Where a motor's 5 mm shaft leaves the dry housing of a pool robot, this cap keeps the water out, 2.5 m deep and at up to 35 °C. It sits on a flat aluminium plate, which is the datum: the motor's 17.5 mm boss stands 2.2 mm proud of it, two M4 screw heads, 8 mm across and 3.1 mm high, lie 29 mm apart, and four 2.9 mm screws pass at 39.5 mm radius, at 45° to the heads. These screws also clamp a duct's foot ring, 36.8 mm in inner radius, whose underside must lie at 3.5 mm. A 5 x 12 x 5 mm shaft seal must run true to the shaft, a soft 40 x 2 mm O-ring seals on the plate, and the propeller starts at 28.7 mm. The robots take 80,000 caps a year.

Two seals decide the shape: one must be concentric, the other evenly pressed. A short tube inside fits over the motor's boss and centres the cap, so the shaft seal, pressed into an 11.8 mm seat in the nose, runs true. The tube passes between the boss and the screw heads, and the hat round it clears the heads.

The O-ring lies in a groove 1.5 mm deep, a squeeze of 25%. It pushes back all round, while the screws stand well outside it. A 3.5 mm flange of 60 mm diameter, four ears and four gussets carry that push out to the screws, so the cap bows little between them.

The nose ends at 12.7 mm, which leaves 16 mm of open water in front of the propeller.

PC-ABS is stiff and moulds accurately. The parting is at the edge of the sealing face, so no flash crosses the O-ring.

CAD program (build123d, mm):

```python
"""Motor cap. It covers the motor's screws and carries the shaft seal; a tube over the motor's boss centres it.

Z runs along the shaft toward the propeller. The plate's face, the datum, lies at z = CAP_FOOT = 79.28, not at 0.
"""

import math
from build123d import *

THIN = 2.5
DRAFT = 1
SMALL_CLEAR = 3.3
MOTOR_BOSS = 17.5
SEAL_D, SEAL_W = 12, 5
PORT_END = 77
PORT_SCREW_R = 39.5
PLATE_T = 2.28
CAP_RING = 40
FACE_GROOVE = (2.6, 1.5)
CAP_FOOT, CAP_FLANGE, CAP_NOSE, CAP_EAR = PORT_END + PLATE_T, 3.5, 92, 4.6
CAP_FLANGE_R, GUSSET_R, GUSSET_HEEL = 30, 35.8, 88  # flange and gussets carry the O-ring's push out to the screws
DUCT_FOOT = CAP_FOOT + CAP_FLANGE


def tan(degrees):
    return math.tan(math.radians(degrees))


def polar(radius, degrees):
    return radius * math.cos(math.radians(degrees)), radius * math.sin(math.radians(degrees))


def peg(d0, d1, z0, z1):
    """A round pin along Z, d0 across at z0 and d1 at z1."""
    if z1 < z0:
        d0, d1, z0, z1 = d1, d0, z1, z0
    return Solid.make_cylinder(d0 / 2, z1 - z0, Plane.XY.offset(z0)) if d0 == d1 else Solid.make_cone(d0 / 2, d1 / 2, z1 - z0, Plane.XY.offset(z0))


def spun(*points):
    """A body of revolution about Z from (radius, z) points."""
    return Solid.revolve(Face(Wire.make_polygon([(r, 0, z) for r, z in points])), 360, Axis.Z)


def rib(x0, x1, y0, y1, tip, root, draft=0.6):
    """A rib along Z with these sizes at its tip, drafted toward its root."""
    grow = tan(draft) * abs(root - tip)
    return Solid.make_loft([Wire.make_polygon([(x0 - g, y0 - g, z), (x1 + g, y0 - g, z), (x1 + g, y1 + g, z), (x0 - g, y1 + g, z)]) for g, z in ((0, tip), (grow, root))], True)


def tapered(sketch, z0, z1, draft=DRAFT):
    """A sketch at z0, drawn up or down to z1 and narrowing on the way."""
    face = sketch.faces()[0]
    face = face if face.normal_at().Z > 0 else -face
    solid = Solid.extrude_taper(face, (0, 0, abs(z1 - z0)), draft) if draft else Solid.extrude(face, (0, 0, abs(z1 - z0)))
    return (solid if z1 > z0 else solid.mirror(Plane.XY)).translate((0, 0, z0))


def across(points, y0, y1, radii=None):
    """An outline of (x, z) points drawn along Y; radii rounds the corners with those numbers."""
    with BuildPart() as prism:
        with BuildSketch(Plane.XZ.offset(-y1)) as outline:
            with BuildLine():
                Polyline(*points, close=True)
            make_face()
            for k, radius in (radii or {}).items():
                fillet(outline.vertices().sort_by_distance(points[k])[0], radius)
        extrude(amount=y1 - y0, dir=(0, -1, 0))
    return prism.part


PORT_SCREWS = [polar(PORT_SCREW_R, a) for a in (45, 135, 225, 315)]


def face_groove(bore, face, way):
    """The groove for an O-ring of this bore, sunk into a face."""
    r, (wide, deep) = bore / 2, FACE_GROOVE
    return spun((r, face), (r + wide, face), (r + wide, face + way * deep), (r, face + way * deep))


r, seal, floor, guide, foot = CAP_RING / 2, SEAL_D / 2 - 0.1, CAP_NOSE - SEAL_W - 0.5, MOTOR_BOSS / 2 + 0.1, CAP_FOOT + 0.4
gusset = across([(seal + 2, floor - 1), (r + 1, floor - 1), (r + 1, DUCT_FOOT - 1), (GUSSET_R, DUCT_FOOT - 1), (GUSSET_R - 0.1, GUSSET_HEEL),
                 (r + 2, CAP_NOSE - 0.5), (seal + 2, CAP_NOSE - 0.5)], -2, 2)
with BuildPart() as cap:
    with BuildSketch(Plane.XZ) as section:
        Polygon((r - 1.1, CAP_FOOT), (CAP_FLANGE_R, CAP_FOOT), (CAP_FLANGE_R - 0.1, DUCT_FOOT), (r + 1.6, DUCT_FOOT), (r + 1.5, floor), (seal + 2.7, floor), (seal + 2.5, CAP_NOSE),
                (seal + 0.5, CAP_NOSE), (seal + 0.06, CAP_NOSE - 0.5), (seal, floor), (3, floor), (3, floor - THIN),
                (guide - 0.1, floor - THIN), (guide, foot + 0.5), (guide + 0.3, foot), (guide + 1.4, foot), (guide + 1.5, floor - THIN), (r - 1.2, floor - THIN), align=None)
        fillet(section.vertices().sort_by_distance((r + 1.5, floor))[0], 2.5)
    revolve()
    with BuildSketch(mode=Mode.PRIVATE) as ear:
        with Locations((PORT_SCREW_R - 7, 0)):
            SlotCenterToCenter(14, 2 * CAP_EAR)
    with PolarLocations(0, 4, 45):
        add([tapered(ear.sketch, CAP_FOOT, DUCT_FOOT), gusset & rib(0, 40, -0.9, 0.9, CAP_NOSE, CAP_FOOT)])
    add(face_groove(CAP_RING, CAP_FOOT, 1), mode=Mode.SUBTRACT)
    with Locations(PORT_SCREWS):
        add(peg(SMALL_CLEAR, SMALL_CLEAR, CAP_FOOT, DUCT_FOOT), mode=Mode.SUBTRACT)

result = cap.part
```
